- Outer part of a drone's right wing; 69 N of lift at 3 g, light rain, 500 a year.
- Datum: inner end and leading edge; the leading edge is straight.
- Symmetric section: chord 290, thickness 29 at the inner end; 260 and 20 at the tip, 548 out.
- Carbon spars on the chord plane: 14 across at 80 aft, reaching 358 out; 8 at 180, reaching 188.
- A separate lower cover closes the panel from 20 to 191 aft, out to 518.
- Aileron from 138 to 518 out, hinged 215 aft. Hinge pegs, 3 across, at 168, 338 and 483, reach 20 ahead of the hinge line.
- Servo bay at 236 to 292 out, 133 to 185 aft.
- Airspeed probe, 10 across, in the leading edge at 378.
- A latch arm, 10 wide, enters at 48 aft.
- An electrical plug, 20 wide and 6 high, sits on the chord plane at 130 aft and reaches 4 in; leads run from it to the servo and the probe.

Spars carry most of the bending here; the panel has to hold its shape and pass 69 N into them. That suits steam-moulded foam, parted on the chord plane.

Because the lower cover is a separate piece, the spar channels and lead grooves lie open from below, and everything is laid in before closing. I hollow the panel to a 4.5 mm skin in two rows of cells, ahead of and behind the main spar. That leaves a solid beam about 26 mm wide round the 14 mm tube, and foam webs between the cells.

The wall ahead of the aileron stands 0.8 mm clear of its round nose. A 14 mm boss thickens the leading edge round the probe. Hinge and probe holes run along the chord, across the mould's draw, so they are drilled afterwards.

CAD program (FreeCAD, mm):

```python
"""Right outer panel, built as the left one and mirrored at the end.

x = 0 is the aircraft's middle, so the finished panel's inner end lies at x = -502. y runs aft from the leading edge, z up from the chord plane.
"""

import math
import FreeCAD as App
import Part
from FreeCAD import Vector

FAR = 130  # reach of a cut that runs right out past the trailing edge
GAP = 0.2  # glue gap round what is let into foam
SPAN = 2100
CHORD = 290
THICK = 29
EDGE_T = 3  # trailing edges are as thin as foam fills
BOOM_X = 486
BOOM_W = 20
BOOM_WALL = 1
RIB_H = 6
OUTER_X = (BOOM_X + BOOM_W / 2 + RIB_H, SPAN / 2)
OUTER = [(OUTER_X[0], 0, CHORD, THICK), (OUTER_X[1], 0, 260, 20)]
MAIN_Y, REAR_Y, DUCT_Y, LATCH_Y = 80, 180, 130, 48
MAIN_D, REAR_D = 16, 10  # tubes that join the inner wings; this panel's spars are 2 mm smaller
TUBE_WALL = 1
SPARS = [(MAIN_Y, MAIN_D), (REAR_Y, REAR_D)]
OUTER_SPAR_X = [(380, 860), (400, 690)]
SKIN = 4.5
OUTER_COVER_Y = (20, 191)
OUTER_COVER_END = 1020
FRONT_BAY, MIDDLE_BAY = (25, 67), (93, 170)
OUTER_CELLS = {FRONT_BAY: [(562, 708), (716, 860), (868, 1012)], MIDDLE_BAY: [(510, 616), (624, 694), (798, 900), (908, 1012)]}
GROOVE_W = 6
PITOT_X = 880
PITOT_D = 10
PITOT_LEAD_Y = 110
PITOT_LEAD_H = 4
PITOT_BOSS_D, PITOT_BOSS_Y = 14, (-2, 18)  # moulded on the wing's nose
LATCH_W = 10
LATCH_ARM = 42
LATCH_FOOT = 16
CATCH_H = 8
LATCH_DROP = 4
BUTTON_X = (17, 27)
FINGER = 5
LATCH_FLOOR = -CATCH_H / 2 - LATCH_DROP
AILERON_Y, AILERON_X, AILERON_HINGES, AILERON_HORN = 215, (640, 1020), (670, 840, 985), 775  # the aileron's inner end keeps 15 clear, in plan, of a lift rotor behind the wing
HINGE_GAP = 0.8
HINGE_PEG_D = 3
HINGE_PEG_L = 20
SERVO_Z = -3
LEAD_Y = -48
COUPLING, COUPLING_X = (24, 10, 4), -56  # the servo's own plug, in an open recess beside its cover
HORN_SEAT = -4
SERVO_W = 13
SERVO_X = -13
COVER_X = (-37, 19)
COVER_Y = (-82, -30)
COVER_T = 1.5
COVER_LAP = 3
FRAME_T = 2
COVER_Z = SERVO_Z - SERVO_W / 2
FAIRING_X = (-7, 10)
LINKAGE_X = (FAIRING_X[0] + COVER_T, FAIRING_X[1] - COVER_T)
BOOM_PLUG = (20, 6, 8)


def slab(x, y, z):
    """A block between two limits on each axis."""
    return Part.makeBox(x[1] - x[0], y[1] - y[0], z[1] - z[0], Vector(x[0], y[0], z[0]))


def about(middle, size):
    return middle - size / 2, middle + size / 2


def rod_along_x(x, y, z, d):
    return Part.makeCylinder(d / 2, x[1] - x[0], Vector(x[1], y, z), Vector(-1, 0, 0))


def rod_along_y(x, y, z, d):
    return Part.makeCylinder(d / 2, y[1] - y[0], Vector(x, y[1], z), Vector(0, -1, 0))


def drilled(blank, holes):
    """holes: where each starts, its direction, diameter and depth."""
    drills = [Part.makeCylinder(d / 2, depth, Vector(*start), Vector(*way)) for start, way, d, depth in holes]
    return blank.cut(drills).removeSplitter()


def station(stations, x):
    """Leading edge, chord and thickness at x."""
    root, tip = stations
    return [a + (b - a) * (x - root[0]) / (tip[0] - root[0]) for a, b in zip(root[1:], tip[1:])]


def ordinate(y, edge, chord, thick):
    """Half thickness of the symmetric NACA four-digit aerofoil at y."""
    s = max((y - edge) / chord, 0)
    return 5 * (thick - 0.3 * EDGE_T) * (0.2969 * math.sqrt(s) - 0.126 * s - 0.3516 * s ** 2 + 0.2843 * s ** 3 - 0.1036 * s ** 4) + s * EDGE_T / 2


def spline(points):
    curve = Part.BSplineCurve()
    curve.interpolate(Points=points, Parameters=[float(k) for k in range(len(points))])
    return curve.toShape()


def aerofoil(x, edge, chord, thick):
    """The section at x."""
    ys = [(edge + chord * (1 - math.cos(math.pi * k / 24)), math.copysign(1, k)) for k in range(-12, 13)]
    points = [Vector(x, y, way * ordinate(y, edge, chord, thick)) for y, way in ys]
    return Part.Wire([spline(points), Part.makeLine(points[-1], points[0])])


def aerofoil_part(x, section, front, rear, inset=0):
    """The section between two places on its chord, less a wall; square in front."""
    ys = [front + (rear - front) * (k / 8) ** 1.5 for k in range(9)]
    top, bottom = ([Vector(x, y, way * (ordinate(y, *section) - inset)) for y in ys] for way in (1, -1))
    return Part.Wire([Part.makeLine(bottom[0], top[0]), spline(top), Part.makeLine(top[-1], bottom[-1]), spline(bottom[::-1])])


def panel_skin(stations):
    return Part.makeLoft([aerofoil(*s) for s in stations], True, True)


def panel_cells(stations, cells):
    """Lightening cells under the skin."""
    return [Part.makeLoft([aerofoil_part(x, station(stations, x), *bay, SKIN) for x in span], True, True)
            for bay, spans in cells.items() for span in spans]


BOOM_CATCH = BOOM_X + BOOM_W / 2 - BOOM_WALL


def cut_latch_way(wing, catch, y):
    """Room for the latch's arm and foot, and for a finger on its button."""
    width = about(y, LATCH_W + 2 * GAP)
    return wing.cut([
        slab((catch, catch + LATCH_ARM), width, (LATCH_FLOOR - 1, 1.5)),  # its roof stops the arm
        slab((catch + LATCH_ARM, catch + LATCH_ARM + LATCH_FOOT), width, (LATCH_FLOOR, CATCH_H / 2)),
        slab((catch + BUTTON_X[0] - FINGER, catch + BUTTON_X[1] + FINGER), about(y, LATCH_W + 2 * FINGER), (-THICK, 0)),
    ])


def coupling_recess(horn, hinge_y):
    return (horn + COUPLING_X - COUPLING[0] / 2 - 2, horn + SERVO_X), about(hinge_y + LEAD_Y, COUPLING[1] + 1)


def cut_servo_bay(wing, horn, hinge_y):
    """A flat seat for the servo's frame, the pocket above it, and the recess for its plug."""
    x, y, seat = [horn + v for v in COVER_X], [hinge_y + v for v in COVER_Y], COVER_Z + FRAME_T
    return wing.fuse(slab(x, y, (seat, -1))).removeSplitter().cut([
        slab((x[0] - GAP, x[1] + GAP), (y[0] - GAP, y[1] + GAP), (-THICK, seat)),
        slab((x[0] + COVER_LAP, x[1] - COVER_LAP), (y[0] + COVER_LAP, y[1] - COVER_LAP), (-THICK, COVER_Z + SERVO_W + GAP)),
        slab([horn + v for v in LINKAGE_X], (y[0] + COVER_LAP, hinge_y), (-THICK, HORN_SEAT - 1)),  # pushrod
        slab(*coupling_recess(horn, hinge_y), (-THICK, COUPLING[2] / 2)),
    ])


def cove_y(stations, hinge_y, x):
    return hinge_y - ordinate(hinge_y, *station(stations, x)) - HINGE_GAP


def cut_cove(wing, stations, hinge_y, span):
    """The cut-out that a control surface swings in."""
    x0, x1 = span[0] - 1, span[1] + 1
    corners = [(x0, cove_y(stations, hinge_y, x0)), (x1, cove_y(stations, hinge_y, x1)), (x1, hinge_y + FAR), (x0, hinge_y + FAR)]
    outline = Part.makePolygon([Vector(x, y, -THICK) for x, y in corners + corners[:1]])
    return wing.cut(Part.Face(outline).extrude(Vector(0, 0, 2 * THICK)))


def cove_holes(stations, hinge_y, hinges):
    return [((x, y := cove_y(stations, hinge_y, x) + 0.1, 0), (0, -1, 0), HINGE_PEG_D, y - hinge_y + HINGE_PEG_L + 0.5) for x in hinges]


OUTER_HOLES = cove_holes(OUTER, AILERON_Y, AILERON_HINGES) + [((PITOT_X, PITOT_BOSS_Y[0], 0), (0, 1, 0), PITOT_D, OUTER_COVER_Y[0] - PITOT_BOSS_Y[0])]


def outer_wing():
    """The outer panel with its spar cover still on."""
    wing = panel_skin(OUTER).cut(panel_cells(OUTER, OUTER_CELLS))
    wing = cut_cove(wing, OUTER, AILERON_Y, AILERON_X)
    wing = cut_servo_bay(wing, AILERON_HORN, AILERON_Y)
    wing = wing.cut([rod_along_x((OUTER_X[0], end), y, 0, d - 2 * TUBE_WALL) for (y, d), (_, end) in zip(SPARS, OUTER_SPAR_X)])
    cells = OUTER_CELLS[MIDDLE_BAY]
    for groove in (
        slab((OUTER_X[0], cells[1][0] + 8), about(DUCT_Y, BOOM_PLUG[0] + 2), about(0, BOOM_PLUG[1] + 2)),
        slab((cells[1][1] - 8, AILERON_HORN + COUPLING_X), about(AILERON_Y + LEAD_Y, GROOVE_W - 2), about(0, COUPLING[2])),
        slab((cells[1][1] - 8, cells[2][0] + 8), about(PITOT_LEAD_Y, GROOVE_W), (0, PITOT_LEAD_H)),
        slab(about(PITOT_X, GROOVE_W), (OUTER_COVER_Y[0], MIDDLE_BAY[0] + 8), (0, PITOT_LEAD_H)),
    ):
        wing = wing.cut(groove)
    return cut_latch_way(wing, BOOM_CATCH, LATCH_Y).removeSplitter()


def parted(wing, x, y):
    """The spar cover is the wing's lower half between two places on the chord; the panel is the rest."""
    return wing.cut(slab(x, y, (-THICK, 0)))


def outer_panel_blank():
    """With the pitot's boss, and a trough behind it for the drill to run out in."""
    panel = parted(outer_wing(), (BOOM_X, OUTER_COVER_END), OUTER_COVER_Y)
    panel = panel.fuse(rod_along_y(PITOT_X, PITOT_BOSS_Y, 0, PITOT_BOSS_D)).removeSplitter()
    return panel.cut(rod_along_y(PITOT_X, (OUTER_COVER_Y[0], FRONT_BAY[0] + 1), 0, PITOT_D + 2 * GAP))


def make_left_outer_panel():
    return drilled(outer_panel_blank(), OUTER_HOLES)


piece = make_left_outer_panel()

result = piece.mirror(Vector(0, 0, 0), Vector(1, 0, 0))
Part.show(result)
```
